The hanging magnet of a children's pendulum is a ferrite ring in a two-part case, and this part closes it. Take the ring's axis and the seam plane as datum, with depth measured into this part.

- The black ABS half meets it at the seam with rim and hub 1.5 mm thick, 36 mm outside and 7.5 mm in the bore. Ridges on it, at radii 4.5 and 17.25, need flat lands.
- Six ribs on that half reach 1.5 mm past the seam, from radius 5.4 to 9.2, and must find a hub to centre.
- The core, 32 x 18 x 6 mm, is pushed against this part's floor, 3.2 mm deep, and must lie flat there.
- A 0.5 mm thread passes through the bore and up the outer face; a 10 mm label sits on that face, centred at radius 10.5.
- Once closed, it stays closed when dropped. The poles need different colours.
- Depth: 5 mm at most. Quantity: 5,000 a year.

Since the ridges belong to an ABS half, the same plastic lets the two be welded ultrasonically; yellow sets this pole off from the black one. The part is injection moulded.

It is a plain ring-shaped cup, 4.4 mm deep, with a 1.2 mm floor and flat lands for the ridges. Rim and hub are 1.5 mm thick all the way down, because both sides of each wall lean by the same 1° of draft.

The hub's outside radius is 5.25 mm at the seam, so it slips between the ribs with 0.15 mm to spare. The 0.4 mm fillets at the floor stop just outside the core's edge, and the core lies flat.

Outside, the rim is rounded to 1.5 mm for the hand and the bore's mouth to 0.8 mm, so the thread bends over no sharp edge. The flat between them takes the label.

The model, in CadQuery:

```python
"""South shell."""

from math import radians, tan
import cadquery as cq

RING_D, RING_T, BORE_D = 36, 8.8, 7.5
RIM_R, MOUTH_R = 1.5, 0.8
WALL, FLOOR, ROOT_R, DRAFT = 1.5, 1.2, 0.4, 1
SHELL_H = RING_T / 2
ROOM_H = SHELL_H - FLOOR
ROOM_IN, ROOM_OUT = BORE_D / 2 + WALL, RING_D / 2 - WALL


def drafted(inner, outer, depth):
    """Corners of a ring's section that hangs from z = 0 and narrows by the draft."""
    lean = depth * tan(radians(DRAFT))
    return [(outer, 0), (inner, 0), (inner + lean, -depth), (outer - lean, -depth)]


def floor_edges(shell):
    """Where hub and rim meet the shell's floor."""
    return shell.faces("|Z").faces(">Z[-2]").edges()


def shell_cup():
    """What both shells share: a ring-shaped cup with a rounded rim and mouth."""
    room = (
        cq.Workplane("XZ")
        .polyline(drafted(ROOM_IN, ROOM_OUT, ROOM_H))
        .close()
        .revolve(360, (0, 0, 0), (0, 1, 0))
    )
    return (
        cq.Workplane("XZ")
        .polyline(drafted(BORE_D / 2, RING_D / 2, SHELL_H))
        .close()
        .revolve(360, (0, 0, 0), (0, 1, 0))
        .faces("<Z")
        .edges(cq.selectors.RadiusNthSelector(-1))
        .fillet(RIM_R)
        .faces("<Z")
        .edges(cq.selectors.RadiusNthSelector(0))
        .fillet(MOUTH_R)
        .cut(room)
    )


result = floor_edges(shell_cup()).fillet(ROOT_R)
```
